A small service hatch lies flush in the robot's deck, and both bear on a frame fixed under the deck. Water must not get past the deck's edge or the hatch's edge.

Datum: hatch centre, on the frame's top face. The frame measures 74 × 102 with 5 mm corners. Its opening is 46 × 72, with a round lug of 5.5 mm radius reaching in about each hatch screw. The hatch is 56 × 82, in a deck opening of 57.6 × 83.6. Both undersides lie 1 mm above the frame, held there by steel spacers 6 mm across: four at (±32, ±46) for the frame's screws and two at (±21, 0) for the hatch's.

The hatch comes off for every fuse change, and the seal must stay put. Splashes and dust only. We need 60 a year.

Two leak paths run side by side here, round the hatch and round the deck opening. One flat gasket over the whole frame covers both and has no joints, where separate strips would have corners to leak. It is cut from self-adhesive foam sheet and stuck to the frame, so it stays when the hatch lifts.

The foam is 1.5 mm thick and the spacers hold 1 mm, so it is squeezed by a third however hard the screws are driven.

The outline is the frame's own. That puts 5 mm of foam under the hatch's edge and about 8 mm under the deck. Six 6 mm holes let the spacers stand on the frame itself. The narrowest foam left is 2 mm at the corner holes and 2.5 mm round the lugs.

The part in CadQuery (millimetres):

```python
"""Hatch seal."""

import cadquery as cq

CORNER_R = 2
HATCH_L = 56
HATCH_W = 82
HATCH_SCREW_PITCH = 42
FRAME_SCREW_PITCH, FRAME_RIM = (64, 92), 5
FRAME_LEDGE, FRAME_LUG_R = 5, 5.5
HATCH_SEAL_T = 1.5  # one foam sheet seals the frame against both deck and hatch
HATCH_STOP = (3.2, 6, 1)  # spacers in the foam that the screws of frame and hatch clamp on


def grid(pitch_x, pitch_y, centre=(0, 0)):
    return [(centre[0] + a * pitch_x / 2, centre[1] + b * pitch_y / 2) for a in (-1, 1) for b in (-1, 1)]


def hatch_opening(thickness):
    """The way through the hatch's frame, with a lug for each hatch screw."""
    lugs = (
        cq.Workplane("XY")
        .pushPoints([(x + x / abs(x) * FRAME_LUG_R, y) for x, y in HATCH_SCREWS])
        .slot2D(4 * FRAME_LUG_R, 2 * FRAME_LUG_R)
        .extrude(thickness)
    )
    return (
        cq.Workplane("XY")
        .rect(HATCH_L - 2 * FRAME_LEDGE, HATCH_W - 2 * FRAME_LEDGE)
        .extrude(thickness)
        .edges("|Z")
        .fillet(CORNER_R)
        .cut(lugs)
    )


def frame_outline(thickness):
    """The hatch's frame, and the seal on it."""
    return (
        cq.Workplane("XY")
        .rect(FRAME_SCREW_PITCH[0] + 2 * FRAME_RIM, FRAME_SCREW_PITCH[1] + 2 * FRAME_RIM)
        .extrude(thickness)
        .edges("|Z")
        .fillet(FRAME_RIM)
        .cut(hatch_opening(thickness))
    )


HATCH_SCREWS = [(-HATCH_SCREW_PITCH / 2, 0), (HATCH_SCREW_PITCH / 2, 0)]
FRAME_SCREWS = grid(*FRAME_SCREW_PITCH)

stops = (
    cq.Workplane("XY")
    .pushPoints(FRAME_SCREWS + HATCH_SCREWS)
    .circle(HATCH_STOP[1] / 2)
    .extrude(HATCH_SEAL_T)
)
seal = frame_outline(HATCH_SEAL_T).cut(stops)

result = seal
```
